- Twenty a year, for the front tower of an outdoor delivery robot with a welded aluminium frame.
- Job: two of these stand side by side and carry a cross bar with the robot's camera, lamps and module catch.
- Heights are from the lower end, which stands on a 20 mm square tube. A gusset is welded to the side away from the module, up to 70 mm. The cross bar's underside is at 303 mm.
- On the side toward the module a 20 mm cross tube touches it from 78.5 to 98.5 mm and is joined to it.
- On that same side the body shells are held by M5 screws at 114, 173 and 283 mm.
- On the opposite side an equipment plate is held by M5 screws at 138 and 258 mm.
- All these screws are driven from outside.
- Load: up to 250 N sideways on the cross bar, shared by both uprights; more would tip the robot.

The tubes that it joins are 20 mm square, so it is a sawn length of the same: 6061, 20 x 20 x 2 mm and 303 mm long, with square ends for welding.

Each upright takes 125 N at the cross bar's middle, 313 mm up. Counted as a plain cantilever above the cross tube, that is 125 x 214.5 = 26.8 N m. On 787 mm³ it gives 34 MPa, against about 110 MPa beside a weld, so a 2 mm wall is ample.

The screws need thread in a closed tube, so each place gets a 7 mm hole with a small countersink for an M5 rivet nut. The holes lie on the middle of two opposite faces, where a sideways push stresses the tube least. The nuts reach 12 mm in from either side, but facing ones are at least 24 mm apart in height and don't meet.

The part in FreeCAD (millimetres):

```python
"""Front upright.

It lies along x about its middle, with its lower end at -x and the side toward the module at +z.
The screws' heights are given from the ground, 137 below the lower end.
"""

import FreeCAD as App
import Part
from FreeCAD import Vector

TUBE = 20
TUBE_WALL = 2
FRAME_BOTTOM = 117
HOOP_TOP = 460
RAIL_TOP = FRAME_BOTTOM + TUBE
SHELL_SCREWS_Z = (251, 310, 420)
PLATE_SCREWS_Z = (275, 395)
TOP = (0, 0, 1)
UNDER = (0, 0, -1)
NUT_M5 = (7, 8)
UPRIGHT_L = HOOP_TOP - TUBE - RAIL_TOP
UPRIGHT_MID = RAIL_TOP + UPRIGHT_L / 2
REAR_UPRIGHT = (UPRIGHT_L, [(z - UPRIGHT_MID, TOP, *NUT_M5) for z in SHELL_SCREWS_Z])
FRONT_UPRIGHT = (UPRIGHT_L, REAR_UPRIGHT[1] + [(z - UPRIGHT_MID, UNDER, *NUT_M5) for z in PLATE_SCREWS_Z])


def frame_tube(length, drilled, wall=TUBE_WALL):
    inside = TUBE - 2 * wall
    part = Part.makeBox(length, TUBE, TUBE, Vector(-length / 2, -TUBE / 2, -TUBE / 2))
    part = part.cut(Part.makeBox(length, inside, inside, Vector(-length / 2, -inside / 2, -inside / 2)))
    for x, face, d, sink in drilled:
        start = Vector(x, 0, 0) + Vector(*face) * (TUBE / 2)
        inward = Vector(*face) * -1
        part = part.cut(Part.makeCylinder(d / 2, TUBE / 2, start, inward))
        # 90 degree countersink
        part = part.cut(Part.makeCone(sink / 2, d / 2, (sink - d) / 2, start, inward))
    return part


result = frame_tube(*FRONT_UPRIGHT)
Part.show(result)
```
